- Lower half of the housing that clamps a drone's motor to its arm. It also cools the speed controller.
- Datum: motor axis crossing arm axis; x outward, z up.
- Arm: 40 x 36 mm tube ending at x = -48, with a 7.1 mm hole underneath at x = -92 to fix its angle.
- Upper half: 140 mm drum and a neck to x = -112. M5 threads at (-92, ±31.5), (-70, ±34), (45, ±45).
- Circuit board: underside at z = -17, M3 screws at (33, ±29), (-38, ±32). Heat leaves through 1 mm soft pads, 42 x 13 mm, at y = 15 and 43.
- On two arms a sprayer hangs below, on two M4 screws at 22 mm radius, 24 degrees off the y axis, to either hand. Its hose needs a 14 mm hole at (47, 0), its leads 14 mm at the centre and 8 mm at (45, -17).
- Seals: a foam gasket, 1.5 mm thick and 3 mm wide, between the edges of the two halves; rubber grommets round the hose at (47, 0) and the leads at (45, -17); rubber plugs in the three holes on the two arms without a sprayer.
- Lift 260 N. Rain, pesticide. 100,000 a year.

Clamp, enclosure and heat sink in one piece call for a die casting. A380 fills thin walls and conducts heat.

Four saddles in the neck grip the tube. The mating face is cut back by 1 mm, except on pads at the two outer screws, so the four neck screws squeeze the tube before the halves meet. The gasket, pressed from 1.5 to 1 mm, closes the gap. A 7 mm peg stands in the tube's hole, sets the motor's angle and keeps the unit from sliding off.

The floor is 3 mm thick. Two pedestals rise to 0.85 mm below the board and compress the pads. Eight fins, 6 mm deep, stand underneath.

Four M4 bosses serve left and right sprayers, so one casting suits every arm. Their threads are blind, which keeps liquid out. The casting is painted after tapping, with the threads masked.

CAD program (build123d, mm):

```python
"""Controller tray. The lower half of the clamp, and the speed controller's heat sink."""

import math
from collections import namedtuple
from build123d import *

SIDES = (1, -1)  # left, right
X = Vector(1, 0, 0)
Z = Vector(0, 0, 1)
PITCH = {3: 0.5, 4: 0.7, 5: 0.8, 6: 1, 8: 1, 10: 1, 14: 1.5, 20: 1.5, 36: 2}  # of the threads that are used
CLEAR = {3: 3.4, 4: 4.5, 5: 5.5, 6: 6.6, 8: 8.2}
TUBE_D = 40
TUBE_BORE = 36
TUBE_SHORT = 48
TRAY = [(70, 0), (69, -10), (60, -24)]
NECK_PLAN, NECK_H, MOUNT_WALL = [(-45, 45), (-112, 37)], 32, 2.5
MOUNT_TOP, MOUNT_ROOF, TRAY_FLOOR, FIN_TIP = 44, 40, -21, -30
TRAY_ROOM = [(67.5, 0), (66.5, -9), (58.8, TRAY_FLOOR)]
CLAMP_SCREWS, DRUM_SCREW, DRUM_SEAT = [(-92, 31.5), (-70, 34)], (45, 45), -20
CLAMP_SLIT = 1
PEG_X, PEG_D = CLAMP_SCREWS[0][0], 7  # a peg of the tray in a hole of the tube sets the motor's cant and keeps it on the arm
HOSE_PORT = (47, 0)
VALVE_PORT = (45, -17)
ESC_Z = -17
ESC_SCREWS = [(33, 29), (-38, 32)]
PAD_Y = (15, 43)
PAD_SIZE = (42, 13)
PEDESTAL_Z = ESC_Z - 0.85
STALK_BOSS_TOP = -19.5  # the bosses close the sprayer's blind threads, and stay clear of the pins under the circuit board
STALK_CLOCK = 24
STALK_SCREW_R = 22
CUT = Mode.SUBTRACT
Bore = namedtuple("Bore", "at along d depth kind", defaults=["drilled"])  # kind: drilled, reamed or tapped


def tan(degrees):
    return math.tan(math.radians(degrees))


def polar(r, degrees):
    return r * math.cos(math.radians(degrees)), r * math.sin(math.radians(degrees))


def both(half):
    """The points of the left half, then those of the right half."""
    return [*half, *((p[0], -p[1], *p[2:]) for p in reversed(half))]


def point(place, *xyz):
    return (place * Pos(*xyz)).position


def way(place, direction):
    return point(place, *direction) - place.position


def outline(corners, r=0, inset=0):
    """A polygon with round corners; a corner is (x, y) or (x, y, its own radius)."""
    with BuildSketch() as sketch:
        points = [c[:2] for c in corners]
        area = sum(a[0] * b[1] - a[1] * b[0] for a, b in zip(points, points[1:] + points[:1]))
        Polygon(*(points if area > 0 else points[::-1]), align=None)
        for c in corners:
            if radius := c[2] if len(c) > 2 else r:
                fillet(sketch.vertices().sort_by_distance((*c[:2], 0))[0], radius)
        if inset:
            offset(amount=-inset)
    return sketch.sketch


def oblong(length, width, r=0, at=(0, 0)):
    return outline([(at[0] + i * length / 2, at[1] + j * width / 2) for i, j in ((1, 1), (-1, 1), (-1, -1), (1, -1))], r)


def prism(sketch, z0, z1, draft=0, mode=Mode.ADD):
    """The sketch at z0, drawn up or down to z1, narrowing by the draft."""
    return extrude(Pos(0, 0, z0) * sketch, abs(z1 - z0), dir=Z * math.copysign(1, z1 - z0), taper=draft, mode=mode)


def turned(profile, place=Location(), mode=Mode.ADD, r=0):
    """A profile (radius, z), revolved about the place's z."""
    return revolve(place * (Plane.XZ * outline(profile, r)), Axis(place.position, way(place, Z)), mode=mode)


def pegs(spots, d, z0, z1, draft=0, mode=Mode.ADD, place=Location()):
    """Round bosses or holes, d across at z0, narrowing by the draft toward z1."""
    end, plane = d / 2 - abs(z1 - z0) * tan(draft), Plane((0, 0, z0), X, Z * (z1 - z0))
    peg = Solid.make_cone(d / 2, end, abs(z1 - z0), plane) if draft else Solid.make_cylinder(end, abs(z1 - z0), plane)
    add([place * Pos(*spot) * peg for spot in spots], mode=mode)


def rod(d, z0, z1, draft=0, mode=Mode.ADD, place=Location()):
    pegs([(0, 0)], d, z0, z1, draft, mode, place)


def drill(holes):
    """Threads are plain at the major diameter; the tap drill goes two pitches deeper."""
    cores = [h._replace(d=h.d - PITCH[h.d], depth=h.depth + 2 * PITCH[h.d]) for h in holes if h.kind == "tapped"]
    for some in filter(None, (holes, cores)):
        add([Solid.make_cylinder(h.d / 2, h.depth, Plane(h.at, z_dir=h.along)) for h in some], mode=CUT)


ALONG_X = Rot(0, 90, 0)


def slot(end, far, width, r):
    return outline([(end, width / 2, r), (far, width / 2), (far, -width / 2), (end, -width / 2, r)])


NECK_END, SADDLE_X = NECK_PLAN[1][0], -55
STALK_SCREWS = [polar(STALK_SCREW_R, 90 * i + STALK_CLOCK * j) for i in SIDES for j in SIDES]  # a pair for the left arm, a pair for the right
TRAY_HOLES = [*(Bore((*p, ESC_Z), -Z, 3, 7.5, "tapped") for p in both(ESC_SCREWS)), *(Bore((*p, FIN_TIP), Z, 4, 7.2, "tapped") for p in STALK_SCREWS)]


def clamshell_room(profile, up):
    with BuildPart() as room:
        prism(outline(both([NECK_PLAN[0], (NECK_END + 3, NECK_PLAN[1][1])]), 8, MOUNT_WALL), 0, up * (NECK_H - MOUNT_WALL), 3)
        fillet(room.edges().group_by(Axis.Z)[-(up > 0)], 1.5)
        turned([(0, 0), profile[0], *((*p, 2) for p in profile[1:]), (0, profile[-1][1])])
        for x, width in ((SADDLE_X, 6.4), *((x, 8.6) for x, _ in CLAMP_SCREWS)):
            prism(oblong(width, 62, 0, (x, 0)), up * MOUNT_TOP, 0, 0.8, CUT)
        for (x, y), outward, cored in [*((p, 90, 12) for p in CLAMP_SCREWS), (DRUM_SCREW, 45, 16)]:
            width = 9.6 if up > 0 else cored
            for s in SIDES:
                prism(Pos(x, s * y) * Rot(0, 0, s * outward) * slot(-width / 2, 12, width, width / 2 - 0.5), up * MOUNT_ROOF, 0, 0.55, CUT)
        if up > 0:
            prism(oblong(30, 11, 0, (SADDLE_X - 9, 0)), 18, NECK_H - MOUNT_WALL, 3)  # upper half only: way for the leads of a lamp on top
        rod(TUBE_D - 0.04, NECK_END - 40, -TUBE_SHORT + 1, place=ALONG_X)
    return room.part


def clamshell(profile, room, up):
    """Half of the housing that clamps the arm tube: a drum, and a neck with four saddles."""
    with BuildPart() as half:
        prism(outline(both(NECK_PLAN), 8), 0, up * NECK_H, 3)
        fillet(half.edges().group_by(Axis.Z)[-(up > 0)], 3)
        turned([(0, 0), profile[0], *((*p, 4) for p in profile[1:]), (0, profile[-1][1])])
        add(clamshell_room(room, up), mode=CUT)
    return half.part


def clamp_slit():
    """The halves meet only on two pads at the outer screws, so that the others squeeze the tube."""
    with BuildPart() as slit:
        prism(oblong(260, 200), -CLAMP_SLIT, 1)
        for s in SIDES:
            prism(Pos(DRUM_SCREW[0], s * DRUM_SCREW[1]) * Rot(0, 0, s * 45) * oblong(14, 20, 0, (-5, 0)), -CLAMP_SLIT, 1, mode=CUT)
    return slit.part


machined = True

bottom = TRAY[-1][1]
with BuildPart() as tray:
    add(clamshell(TRAY, TRAY_ROOM, -1))
    for y, length in ((32, 76), (39, 66), (46, 54), (53, 34)):
        for s in SIDES:
            prism(oblong(length, 2.8, 1.2, (0, s * y)), bottom, FIN_TIP, 4)
    pegs(both([DRUM_SCREW]), 12.4, -0.5, DRUM_SEAT, 3)
    pegs(both([DRUM_SCREW]), 11, DRUM_SEAT, FIN_TIP, -4, CUT)
    pegs([*STALK_SCREWS, *both(ESC_SCREWS)], 9, bottom, FIN_TIP, 3)
    rod(22, bottom, FIN_TIP, 3)
    pegs(both(ESC_SCREWS), 7.5, TRAY_FLOOR, ESC_Z, 3)
    for y in PAD_Y:
        prism(oblong(*(v + 1 for v in PAD_SIZE), 2, (0, y)), TRAY_FLOOR, PEDESTAL_Z, 5)
    pegs(STALK_SCREWS, 8, TRAY_FLOOR, STALK_BOSS_TOP, 5)
    pegs([(PEG_X, 0)], PEG_D, -TUBE_D / 2 - 1, -TUBE_BORE / 2, 1)
    add(clamp_slit(), mode=CUT)
    pegs([(0, 0), HOSE_PORT], 14, TRAY_FLOOR, FIN_TIP, -3, CUT)
    pegs([VALVE_PORT], 8, TRAY_FLOOR, FIN_TIP, -3, CUT)
    pegs(both(CLAMP_SCREWS), CLEAR[5], 0, -NECK_H, -0.7, CUT)
    pegs(both([DRUM_SCREW]), CLEAR[5], 0, DRUM_SEAT, -1, CUT)
    if machined:
        drill(TRAY_HOLES)

result = tray.part
```
